- What it does: closes the top of a humanoid robot's chest frame, carries the neck, and passes the robot's weight to the frame when it hangs from a hoist.
- Datum: centre of its top face; y backward.
- Side plates below: 8 thick, centred on x = ±77, tops at z = -6, M4 threads at y = -45, 0, 45.
- Neck tube on top, at the centre: flange 78, bore 57, four 3.4 mm holes on a 70 circle at 45 degrees. The neck drive's lead comes up through it.
- Hoist posts on top: 16 mm across, at x = ±63, y = 0, M6 threads in their feet.
- Collar cover: two M3 screws from above at x = ±58, y = 36.
- A camera cable rises at x = -54, y = -40, held in a grommet for a 14 mm hole.
- Load: the robot weighs 62 kg. With jolts and leaning slings, each post passes on 608 N upward and 608 N sideways, acting 54 mm above the deck.
- Room: x = ±100, y = ±65. 50 a year, indoors.

Hoisting is the load that matters. 608 N upward pulls 14 mm inside the line of the side plates' screws, 8.5 N m, and 608 N sideways at a height of 54 adds 33. Spread over only 40 mm of a 6 mm plate, that's about 172 MPa, still well short of the 275 or so at which the metal yields. So 6061-T6 plate will do, and the 6 mm is also a useful depth of thread for the M3 screws of neck and collar.

I keep the outline to the frame's own, 162 x 104, with its edges flush with the side plates. Six M4 screws hold it from above, where nothing needs a flush surface. The hoist posts are screwed from below through plain 6.6 holes, so the pull clamps through the plate and doesn't hang on threads in it.

The middle hole is 58 across, a little more than the neck tube's bore, so the lead meets no ledge. It's milled from plate.

CAD program (build123d, mm):

```python
"""Chest deck. Drawn from the centre of the waist joint: the middle of the top face is at z = 348."""

import math
from dataclasses import dataclass, replace
from build123d import *

WAIST_Z = 1124
NECK_FLANGE_Z = 1545
PITCH = {2.5: 0.45, 3: 0.5, 4: 0.7, 5: 0.8, 6: 1.0, 8: 1.25}
CLEARANCE = {2.5: 2.9, 3: 3.4, 4: 4.5, 5: 5.5, 6: 6.6}
COUNTERBORE = {2.5: 4.9, 3: 6.1, 4: 7.5, 5: 9.2, 6: 10.6}
SUNK_HEAD = 2.24
BEARINGS = {"6801": (12, 21, 5), "6802": (15, 24, 5), "6803": (17, 26, 5), "6805": (25, 37, 7)}  # bore, outside, width
BOARD = 1.6
Y = Vector(0, 1, 0)
Z = Vector(0, 0, 1)
HERE = Location()
CUT = Mode.SUBTRACT


def frame(origin, z, x=None):
    """A place whose z axis, and x axis if given, point as stated."""
    return Location(Plane(origin, x_dir=x, z_dir=z))


def polar(radius, angle):
    return radius * math.cos(math.radians(angle)), radius * math.sin(math.radians(angle))


def bolt_circle(diameter, count, first):
    return [polar(diameter / 2, first + 360 * k / count) for k in range(count)]


def disc(diameter, u=0, v=0):
    return Face(Wire.make_circle(diameter / 2, Plane((u, v, 0))))


def outline(corners):
    """A face inside the corners (u, v) or (u, v, radius)."""
    points, edges, ends = [Vector(c[0], c[1]) for c in corners], [], []
    for k, (corner, here) in enumerate(zip(corners, points)):
        if len(corner) < 3 or not corner[2]:
            ends.append((here, None, here))
            continue
        back, ahead = (points[k - 1] - here).normalized(), (points[(k + 1) % len(points)] - here).normalized()
        half = math.acos(back.dot(ahead)) / 2
        reach, rise = corner[2] / math.tan(half), corner[2] / math.sin(half) - corner[2]
        ends.append((here + back * reach, here + (back + ahead).normalized() * rise, here + ahead * reach))
    for k, (start, middle, end) in enumerate(ends):
        if (ends[k - 1][2] - start).length > 1e-6:
            edges.append(Edge.make_line(ends[k - 1][2], start))
        if middle is not None:
            edges.append(Edge.make_three_point_arc(start, middle, end))
    face = Face(Wire(edges))
    return face if face.normal_at().Z > 0 else -face


def rectangle(u0, u1, v0, v1, radius=0):
    return outline([(u0, v0, radius), (u1, v0, radius), (u1, v1, radius), (u0, v1, radius)])


def along_z(sketch, z0, z1, mode=Mode.ADD, at=HERE):
    """Extrudes a sketch in (x, y)."""
    return extrude(at * Pos(0, 0, z0) * sketch, z1 - z0, dir=at.z_axis.direction, mode=mode)


def turned(profile, mode=Mode.ADD, at=HERE):
    """Revolves the corners (diameter, z) or (diameter, z, chamfer) about z."""
    points, corners = [Vector(c[0] / 2, c[1]) for c in profile], []
    for k, (corner, here) in enumerate(zip(profile, points)):
        neighbours = (points[k - 1], points[(k + 1) % len(points)])
        corners += [here + (p - here).normalized() * corner[2] for p in neighbours] if len(corner) > 2 else [here]
    return revolve(at * (Plane.XZ * outline([(p.X, p.Y) for p in corners])), at.z_axis, mode=mode)


def pegs(places, diameter, z0, z1, mode=Mode.ADD):
    """A cylinder along the z axis of each place."""
    with Locations(*(place * Pos(0, 0, (z0 + z1) / 2) for place in places)):
        Cylinder(diameter / 2, abs(z1 - z0), mode=mode)


def holes(places, diameter, z0, z1):
    pegs(places, diameter, z0, z1, CUT)


@dataclass(frozen=True)
class Bolting:
    """A set of like screws. Each seat lies on the face of the tapped piece, with z toward the head; grip is what the screw clamps."""

    seats: list
    d: float
    length: float
    grip: float
    head: str = "Cap"

    def at(self, place):
        return replace(self, seats=[place * seat for seat in self.seats])

    def tap(self, depth=None):
        holes(self.seats, self.d, 0, -(depth or math.ceil(2 * (self.length - self.grip + 3.5 * PITCH[self.d])) / 2))

    def clear(self, sunk=0, start=0):
        """Clearance holes, and room for the head over a height of sunk."""
        holes(self.seats, CLEARANCE[self.d], start, self.grip)
        if self.head == "Countersunk":
            wide = self.d * SUNK_HEAD
            for seat in self.seats:
                turned([(0, self.grip - wide / 2), (wide + 1, self.grip + 0.5), (0, self.grip + 0.5)], CUT, seat)
        elif sunk:
            holes(self.seats, COUNTERBORE[self.d], self.grip, self.grip + sunk)

    def threads(self):
        """The tapped holes, as a bought piece lists them."""
        depth = self.length - self.grip + 2 * PITCH[self.d]
        return [{"male": False, "d": self.d, "pitch": PITCH[self.d], "from": s.position, "to": (s * Pos(0, 0, -depth)).position} for s in self.seats]


def facing(way, points):
    return [frame(point, way) for point in points]


WALL_START = 2
PILOT_HEIGHT, SPIGOT_HEIGHT = 2, 3.5
GROMMET_Z, GROMMET = 1.5, 4
SHIM = 0.15  # diamond-coated friction shim between an output flange and its link
WAVE = 0.8
MOTOR_RING = (31, 35)


@dataclass(frozen=True)
class Module:
    name: str
    od: float
    length: float
    wall: float  # of the link that carries the case
    pilot: float  # the case's pilot, and the bore of its gear ring
    flange: float
    output: tuple  # bolt circle, count, thread, screw length, grip
    case: tuple  # bolt circle, count, thread, screw length
    race_end: float  # back of the crossed roller bearing
    gear_end: float
    stator: float
    stack: float
    winding: float  # height of the end windings
    air_gap: float  # diameter
    rotor_bore: float
    slots: int
    bearing: str
    idler: str  # bearing on the cap's journal
    tube: tuple  # bore, outside
    mouth: float  # cable mouth in the output
    cap: float
    window: float
    groove: float  # width of the cable ways in its links
    waist: tuple  # where the housing is turned down between its two flanges
    lid: float  # of the cap that carries a journal
    thread: float  # of the screws that close it
    cap_angles: tuple = (30, 90, 150, 210, 270, 330)
    post_angles: tuple = (60, 240)
    lead_angles: tuple = (35, 85, 135)
    shim: float = SHIM

    front = property(lambda m: WALL_START + m.wall)
    floor = property(lambda m: m.gear_end + 2.5)
    stack_start = property(lambda m: m.floor + 1 + m.winding)
    stack_end = property(lambda m: m.stack_start + m.stack)
    rim = property(lambda m: m.stack_end + max(m.winding + 2.5, 6.5))
    shield = property(lambda m: m.rim + 1.5)
    rear = property(lambda m: m.shield - 1 - WAVE - BEARINGS[m.bearing][2])  # where the rear bearing begins
    board = property(lambda m: m.shield + 4.3)
    board_top = property(lambda m: m.board + BOARD)
    board_d = property(lambda m: m.cap - 4.4)
    board_hole = property(lambda m: m.tube[0] + 1)
    tube_end = property(lambda m: m.tube[1] - 0.8)
    output_disc = property(lambda m: (m.board - 3, m.board - 1.4))
    stop_lip = property(lambda m: m.front - PILOT_HEIGHT - 0.2)
    journal = property(lambda m: BEARINGS[m.bearing][0])
    mesh = property(lambda m: (m.race_end + 2, m.gear_end - SPIGOT_HEIGHT - 0.5))  # where the teeth run
    rollers = property(lambda m: (m.flange + m.pilot) / 2)
    dowel = property(lambda m: Pos(-m.output[0] / 2, 0))
    dowel_d = property(lambda m: m.output[2] - 1)
    posts = property(lambda m: [polar(m.board_d / 2 - 3.6, a) for a in m.post_angles])
    leads = property(lambda m: [polar(max((m.stator + m.air_gap) / 4 - 0.4, MOTOR_RING[1] / 2 + 1.4), a) for a in m.lead_angles])

    @property
    def output_bolts(self):
        circle, count, d, length, grip = self.output
        return Bolting(facing(-Z, [(*p, 0) for p in bolt_circle(circle, count, 180 / count)]), d, length, grip)

    @property
    def case_bolts(self):
        circle, count, d, length = self.case
        return Bolting(facing(-Z, [(*p, self.gear_end) for p in bolt_circle(circle, count, 180 / count)]), d, length, self.gear_end - WALL_START - d - 0.1)

    @property
    def closing_bolts(self):
        """They hold reducer and housing together on the bench, and their heads clock the module in its link."""
        grip = self.gear_end - self.front + 1.5 - self.thread
        return Bolting(facing(-Z, [(*p, self.gear_end) for p in bolt_circle(self.case[0], 2, 0)]), self.thread, 5 * round(grip / 5 + 1), grip)

    @property
    def cap_bolts(self):
        length, grip = (10, 5) if self.cap < self.od else (20, self.length - 3 - self.rim)
        return Bolting(facing(Z, [(*polar(self.case[0] / 2, a), self.rim) for a in self.cap_angles]), self.thread, length, grip)

    @property
    def board_bolts(self):
        return Bolting(facing(Z, [(*p, self.board) for p in self.posts]), 2.5, 6, BOARD)


SMALL = Module("Small", od=55, length=63, wall=4, pilot=40, flange=32, output=(24, 4, 3, 8, 2.5), case=(48, 4, 2.5, 25), race_end=13, gear_end=23,
               stator=40, stack=10, winding=2.5, air_gap=27, rotor_bore=17, slots=12, bearing="6801", idler="6801", tube=(6, 8.6), mouth=14, cap=55, window=14, groove=7, waist=(29, 39),
               lid=2, thread=2.5, cap_angles=(30, 150, 270), post_angles=(220, 320), lead_angles=(55, 90, 125), shim=0)
HALF_TURN = Rot(0, 0, 180)
SIDE_X = (73, 81)
FRAME_Y = 52
DECK = (342, 348)
SIDE_MIDDLE = sum(SIDE_X) / 2
NECK_YAW_DRIVE = frame((0, 0, NECK_FLANGE_Z - WAIST_Z), -Z, -Y)
NECK_TUBE = NECK_YAW_DRIVE.position.Z - DECK[1]
DECK_BOLTS = Bolting(facing(Z, [(SIDE_MIDDLE, y, DECK[0]) for y in (-45, 0, 45)]), 4, 12, DECK[1] - DECK[0])
DECK_GROMMET = Pos(-54, -40, DECK[1] - GROMMET_Z - GROMMET)
HOIST_BOLTS = Bolting(facing(-Z, [(x, 0, DECK[1]) for x in (-63, 63)]), 6, 16, DECK[1] - DECK[0])
NECK_TUBE_BOLTS = Bolting(facing(-Z, [(*p, NECK_TUBE) for p in bolt_circle(70, 4, 45)]), 3, 10, 4)
COLLAR_BOLTS = Bolting(facing(Z, [(s * 58, 36, DECK[1]) for s in (-1, 1)]), 3, 10, 4)

with BuildPart() as deck:
    along_z(rectangle(-SIDE_X[1], SIDE_X[1], -FRAME_Y, FRAME_Y, 3) - disc(SMALL.od + 3), *DECK)
    NECK_TUBE_BOLTS.at(NECK_YAW_DRIVE).tap()
    COLLAR_BOLTS.tap()
    HOIST_BOLTS.clear()
    holes([DECK_GROMMET], SMALL.mouth, -1, GROMMET_Z + GROMMET)
    for side in (HERE, HALF_TURN):
        DECK_BOLTS.at(side).clear()

result = deck.part
```
